Each rear motor of a folding drone, one left and one right, needs an arm that holds it 51.5 mm from an upright hinge, takes 1.3 N of thrust and swings 137 degrees forward to pack, in opposite senses on the two sides. From the face under the arm's root, a fixed 7.0 mm journal stands 1.1 mm up, a 7.2 mm socket opens 8.0 mm up, the motor's 16 mm base sits 3.6 mm down with three M1.6 threads on a 10 mm circle, and from 13.5 mm outward the turning blades come as low as 9.5 mm; the stops lie 3.6 mm to either side of the hinge axis. On the journal a fixed cam, within a 6.9 mm circle, reaches 4.25 mm up, and a plunger in the arm bears on it. A 3.7 mm detent spring inside pushes with up to 37 N against a point 21.8 mm from the hinge, five wires pass it into the hinge, a lamp looks straight outward, a cover closes the arm from below by two 1.4 mm screws, and the yearly need is 120,000.

The blades limit this arm from above, while the space below is free. Its back therefore stays at 7.9 mm or lower, at least 1.6 mm under their path, and the beam deepens downward, from 7.9 mm at the root to 12 mm at 22 mm out. The motor pod hangs lower still.

Both flanks lie 3.6 mm from the centreline at the root, and the lamp's lug points straight out. One moulding then fits left and right, and 120,000 a year come from one mould design.

It is PC-ABS, open below so that two mould halves release it and the wires and spring drop in. Side walls are 1.2 mm. A rib 1.2 mm thick takes the spring, with a 2.2 mm gap for wires.

Thrust gives only 1.3 x 51.5 = 67 N mm at the hinge. A 7.0 mm journal with a 4 mm bore carries that and lets the wires out on the axis.

CAD program (build123d, mm):

```python
"""Rear arm. The hinge axis is z and the arm runs along x; the face under its root lies at z = 16.1."""

import math
from build123d import *

ARM_WALL = 1.2
DRAFT = 1.0
SLIM_DRAFT = 0.6
PIN_DRAFT = 0.7
SHUT_DRAFT = 3.2
SMALL_PILOT = 1.1
SMALL_BOSS = 2.9
REAR_TOP = 24.0
REAR_REACH = 51.5
REAR_HEEL = 16.1
BARREL_D = 9.6
JOURNAL_D = 7.0
JOURNAL_H = 1.6
WIRE_BORE = 4.0
PLAY = 0.2
ARM_HALF = 3.6
TIP_R = 1.5
STEM_L = 5.5
COLLAR_L = 2.0
COLLAR_W = 3.9
COLLAR_HALF = 1.85
OVERRUN = 0.75
SPRING_FIT = 12.0
CAM_SLOPE = 35.0
ARM_CAM = (3.45, 1.6, 1.2)
FRONT_SPRING_Z = 41.05
REAR_SPRING_Z = 18.3
FLARE_ROWS = 4
REAR_ARM = [(0, -ARM_HALF, ARM_HALF, REAR_HEEL, REAR_TOP, 1.0), (5.6, -ARM_HALF, ARM_HALF, REAR_HEEL, REAR_TOP, 1.0),
            (8.5, -ARM_HALF, ARM_HALF, 14.0, REAR_TOP, 1.0), (22, -ARM_HALF, ARM_HALF, 12.0, REAR_TOP, 1.0),
            (33, -ARM_HALF, ARM_HALF, 10.3, 23.5, 1.0), (38.5, -3.9, 3.9, 9.2, 19.0, 1.0),
            (42.5, -5.4, 5.4, 8.0, 16.0, 0.8), (46.5, -7.6, 7.6, 6.9, 14.4, 0.5)]
COVER_T, RIB_T, WIRE_GAP = 1.1, 1.2, 2.2
REAR_COVER, REAR_COVER_SCREWS = [(3.9, REAR_HEEL), (5.5, REAR_HEEL), (7.0, 15.25), (23.2, 15.25), (27, 12.8), (30, 12.8),
                                 (32.5, 11.6), (35.5, 11.6), (43, 6.7)], (28.5, 34.0)
POD_D, POD_H, POD_SEAT, SEAT_D = 19.5, 8.4, 5.8, 16.6
REAR_POD_Z = 6.7
LUG_R = 11.3
LUG_HALF = 4.2
LUG_H = 6.4
LENS_HALF = 2.5
LAMP_R = 7.3
LAMP_W = 6.2
BELL_D = 17.6
MOTOR_SCREW = 1.6
MOTOR_CIRCLE = 10.0
ADD, CUT, KEEP = Mode.ADD, Mode.SUBTRACT, Mode.INTERSECT
HERE = Location()


def slope(degrees):
    return math.tan(math.radians(degrees))


def spot(u, v, w, axis="z"):
    """A point of a sketch that lies across that axis, w along it."""
    return {"x": Vector(w, u, v), "y": Vector(u, w, v), "z": Vector(u, v, w)}[axis]


def oblong(u0, u1, v0, v1, r=0):
    return [(u0, v0, r), (u1, v0, r), (u1, v1, r), (u0, v1, r)]


def corners(points):
    return zip(points[-1:] + points[:-1], points, points[1:] + points[:1])


def grown(points, by):
    """The outline moved outward on every side."""
    hand = math.copysign(1, sum(b[0] * c[1] - c[0] * b[1] for _, b, c in corners(points)))
    moved = []
    for a, b, c in corners(points):
        m, n = (Vector(q[1] - p[1], p[0] - q[0]).normalized() * hand for p, q in ((a, b), (b, c)))
        shift = (m + n) * (by / (1 + m.dot(n)))
        radius = max(b[2] + by * math.copysign(1, m.cross(n).Z * hand), 0.2) if b[2:] and b[2] else 0
        moved.append((b[0] + shift.X, b[1] + shift.Y, radius))
    return moved


def sketch(points, w=0.0, axis="z"):
    """A closed outline of lines, with an arc at each corner that has a radius."""
    turns = []
    for a, b, c in corners(points):
        p, radius = spot(*b[:2], w, axis), b[2] if b[2:] else 0
        m, n = ((spot(*q[:2], w, axis) - p).normalized() for q in (a, c))
        half = math.radians(m.get_angle(n)) / 2
        turns.append([p + m * (radius / math.tan(half)), p + (m + n).normalized() * (radius / math.sin(half) - radius),
                      p + n * (radius / math.tan(half))] if radius else [p])
    edges = []
    for _, turn, following in corners(turns):
        edges += [Edge.make_three_point_arc(*turn)] if turn[1:] else []
        edges.append(Edge.make_line(turn[-1], following[0]))
    return Wire(edges)


def feature(solid, mode=ADD, at=HERE, twin=False):
    """Adds or cuts a solid at one place or several; twin repeats it on the right side."""
    placed = [solid.moved(place) for place in (at if isinstance(at, list) else [at])]
    add(placed + [s.mirror(Plane.YZ) for s in placed if twin], mode=mode)


def blend(levels, mode=ADD, axis="z", ruled=True, **where):
    """A loft through outlines, given by their place along the axis."""
    feature(Solid.make_loft([sketch(points, w, axis) for w, points in levels.items()], ruled=ruled), mode, **where)


def pad(points, start, end, draft=0.0, mode=ADD, axis="z", **where):
    """An outline extruded from start to end, narrowing by its draft."""
    if draft:
        blend({start: points, end: grown(points, -abs(end - start) * slope(draft))}, mode, axis, **where)
    else:
        feature(Solid.extrude(Face(sketch(points, start, axis)), spot(0, 0, end - start, axis)), mode, **where)


def boss(centre, d, start, end, draft=0.0, mode=ADD, axis="z", **where):
    """A round boss, pin or hole from start to end, narrowing by its draft."""
    plane, length = Plane(spot(*centre, start, axis), z_dir=spot(0, 0, end - start, axis)), abs(end - start)
    feature(Solid.make_cone(d / 2, d / 2 - length * slope(draft), length, plane) if draft
            else Solid.make_cylinder(d / 2, length, plane), mode, **where)


def hole(centre, d, start, end, draft=0.0, **where):
    boss(centre, d, start, end, draft, CUT, **where)


def pilot(centre, d, start, end, mode=CUT, **where):
    """The cored hole for a thread-forming screw, d across at half its depth."""
    boss(centre, d + abs(end - start) * slope(PIN_DRAFT), start, end, PIN_DRAFT, mode, **where)


def turned(profile, mode=ADD, **where):
    """A profile of (radius, z) revolved about z."""
    feature(Solid.revolve(Face(sketch(profile, 0, "y")), 360, Axis.Z), mode, **where)


def frame(origin, angle, z=0.0, side=1):
    """A place in plan with x turned to that angle; side -1 is its mirror image on the right."""
    return Location((side * origin[0], origin[1], z), (0, 0, angle if side > 0 else 180 - angle))


def between(rows, s):
    """The row at s, in a straight line between its neighbours."""
    a, b = next(((a, b) for a, b in zip(rows, rows[1:]) if s <= b[0]), rows[-2:])
    return tuple(p + (q - p) * (s - a[0]) / (b[0] - a[0]) for p, q in zip(a, b))


def seated(cam):
    """How far from the axis a plunger's tip stands when its limb is on a stop."""
    return (cam[1] + TIP_R) / math.cos(math.radians(CAM_SLOPE)) - TIP_R


REAR_POD = frame((REAR_REACH, 0), 0, REAR_POD_Z)
POD_ROOM = POD_SEAT - ARM_WALL
MOTOR_SCREWS = [Rot(0, 0, a) * Pos(MOTOR_CIRCLE / 2, 0) for a in (60, 180, 300)]
WIRE_SLOT = Rot(0, 0, 240) * Pos(6.6, 0)
LENS_WINDOW = oblong(LAMP_R + 2, LUG_R + 1, -LENS_HALF - 0.05, LENS_HALF + 0.05)  # at its top
FRONT_DETENT, REAR_DETENT = ((seated(ARM_CAM), seated(ARM_CAM), z) for z in (FRONT_SPRING_Z, REAR_SPRING_Z))


def plunger_stop(detent):
    """The wall that keeps a plunger in its limb while that is off the body."""
    return detent[1] + STEM_L - OVERRUN


def spring_ends(detent):
    return [detent[0] + STEM_L + COLLAR_L + s for s in (0, SPRING_FIT)]


def beam(rows, wall=0.0, mode=ADD, ruled=True, heel=None):
    """A limb's bevelled beam along x; with a wall, the channel in it, open below."""
    levels = {}
    for s, y0, y1, z0, z1, bevel in rows:
        z0, z1, bevel = z0 - 2 * wall, z1 - 1.25 * wall, bevel * (0.5 if wall else 1)
        edge = [(wall + (z - (heel or rows[0][3])) * slope(DRAFT) + inset, z) for z, inset in ((z0, 0), (z1 - bevel, 0), (z1, bevel))]
        levels[s] = [(y1 - d, z) for d, z in edge] + [(y0 + d, z) for d, z in reversed(edge)]
    blend(levels, mode, "x", ruled)


def limb(rows):
    """The beam, and its blend into the pod."""
    beam(rows[:1 - FLARE_ROWS])
    beam(rows[-FLARE_ROWS:], ruled=False, heel=rows[0][3])


def stretch(rows, start, end):
    return [between(rows, start), *[r for r in rows if start < r[0] < end], between(rows, end)]


def cover_screws(rows, cover, stations):
    """Where a cover's screws stand: beside one wall, so that the wires pass."""
    return [(s, between(rows, s)[2] - ARM_WALL - 1.5, between(cover, s)[1]) for s in stations]


def channel(rows, cover, stations, detent, end):
    """The room in a limb. Left standing are the bosses for the cover's screws and the spring's cradle, with a gap for the wires."""
    r, low, high = SMALL_BOSS / 2 - 0.1, min(row[3] for row in rows) - 3, max(row[4] for row in rows)
    start, seat, over, under = plunger_stop(detent), spring_ends(detent)[1], detent[2] + COLLAR_HALF + 0.1, detent[2] - COLLAR_HALF - 0.1
    with BuildPart() as room:
        beam(stretch(rows, start - 0.1, end + 0.1), ARM_WALL, heel=rows[0][3])
        pad(oblong(start - 0.05, end, -20, 20), low, high, SLIM_DRAFT, KEEP)
        for s, y, z in cover_screws(rows, cover, stations):
            pad([(s - r, y - r, r - 0.1), (s + r, y - r, r - 0.1), (s + r, y + 2.2), (s - r, y + 2.2)], z + COVER_T, high, -SLIM_DRAFT, CUT)
            pilot((s, y), SMALL_PILOT, z + COVER_T, z + COVER_T + 3.6, mode=ADD)
        pad(oblong(start - 1, seat + RIB_T, -3.2, -COLLAR_W / 2 - 0.3), under, high, -SLIM_DRAFT, CUT)
        for first, last, z, out in ((start - 1, start + 4, over, 2.8), (seat - 6, seat - 5, over, 2.8), (seat + 0.02, seat + RIB_T, under, 8)):
            for side in (1, -1):
                pad(oblong(first, last, side * WIRE_GAP / 2, side * out), z, high, -SLIM_DRAFT, CUT)
    return room.part


def stem_window(detent, start, low, high):
    pad(oblong(start, plunger_stop(detent) + 0.5, -TIP_R - 0.15, TIP_R + 0.15), low, high, SLIM_DRAFT, CUT)


def barrel_bore(heel, top, detent):
    """Room for journal and cam in an arm's root, the plunger's window, and the wires' flared way up through the upper journal."""
    r, bore, ceiling, end = (JOURNAL_D + PLAY) / 2, WIRE_BORE / 2, top - 1.25 * ARM_WALL, top + JOURNAL_H
    turned([(0, heel), (r + 0.3, heel), (r, heel + 0.3), (r - 0.08, ceiling), (bore + 0.7, ceiling), (bore, ceiling + 0.7),
            (bore, end - 0.3), (bore + 0.3, end), (0, end)], CUT)
    stem_window(detent, 2.8, heel - 2, ceiling)


def motor_arm(rows, cover, stations, detent, pod):
    heel, top, reach = rows[0][3], rows[0][4], pod.position.X
    with BuildPart() as arm:
        limb(rows)
        boss((0, 0), BARREL_D, heel, top, DRAFT)
        turned([(0, top), (JOURNAL_D / 2, top), (JOURNAL_D / 2, top + JOURNAL_H - 0.3), (JOURNAL_D / 2 - 0.3, top + JOURNAL_H), (0, top + JOURNAL_H)])
        turned([(0, 0), (POD_D / 2, 0), (POD_D / 2 - 0.15, POD_H, 0.4), (0, POD_H)], at=pod)
        blend({z: grown(oblong(7, LUG_R, -LUG_HALF, LUG_HALF, 0.8), -by) for z, by in ((0, 0), (LUG_H - 0.5, 0.1), (LUG_H, 0.5))}, at=pod)
        # Motor seat
        hole((0, 0), SEAT_D - 0.2, POD_SEAT, POD_H, -2, at=pod)
        hole((0, 0), BELL_D + 0.7, POD_H, POD_H + 6, -DRAFT, at=pod)
        hole((0, 0), POD_D - 2 * ARM_WALL, -1, POD_ROOM, DRAFT, at=pod)
        hole((0, 0), 3.8, POD_ROOM, POD_SEAT, at=pod)
        hole((0, 0), MOTOR_SCREW + 0.2, POD_ROOM, POD_SEAT, at=[pod * screw for screw in MOTOR_SCREWS])
        pad(oblong(-1.1, 1.1, -1.3, 1.3, 0.6), POD_ROOM, POD_SEAT, mode=CUT, at=pod * WIRE_SLOT)
        # Lamp pocket
        pad(oblong(LAMP_R - 1.1, 8.9, -LUG_HALF + 0.15, LUG_HALF - 0.15), COVER_T, POD_ROOM + 0.2, -SLIM_DRAFT, at=pod)
        pad(oblong(LAMP_R - 0.1, LUG_R - 1.1, -LAMP_W / 2 - 0.1, LAMP_W / 2 + 0.1), -0.5, POD_ROOM, SLIM_DRAFT, CUT, at=pod)
        pad(LENS_WINDOW, POD_ROOM, -0.5, -SHUT_DRAFT, CUT, at=pod)
        pad(oblong(LAMP_R - 1.5, LAMP_R + 1, -2.75, 2.75), -0.5, POD_ROOM, SLIM_DRAFT, CUT, at=pod)
        # Wire way
        add(channel(rows, cover, stations, detent, reach - 9.9), mode=CUT)
        pad(oblong(reach - 11, reach - 7, -2.4, 2.4), pod.position.Z - 1, pod.position.Z + POD_ROOM, SLIM_DRAFT, CUT)
        barrel_bore(heel, top, detent)
    return arm.part


with BuildPart() as arm:
    add(motor_arm(REAR_ARM, REAR_COVER, REAR_COVER_SCREWS, REAR_DETENT, REAR_POD))

result = arm.part
```
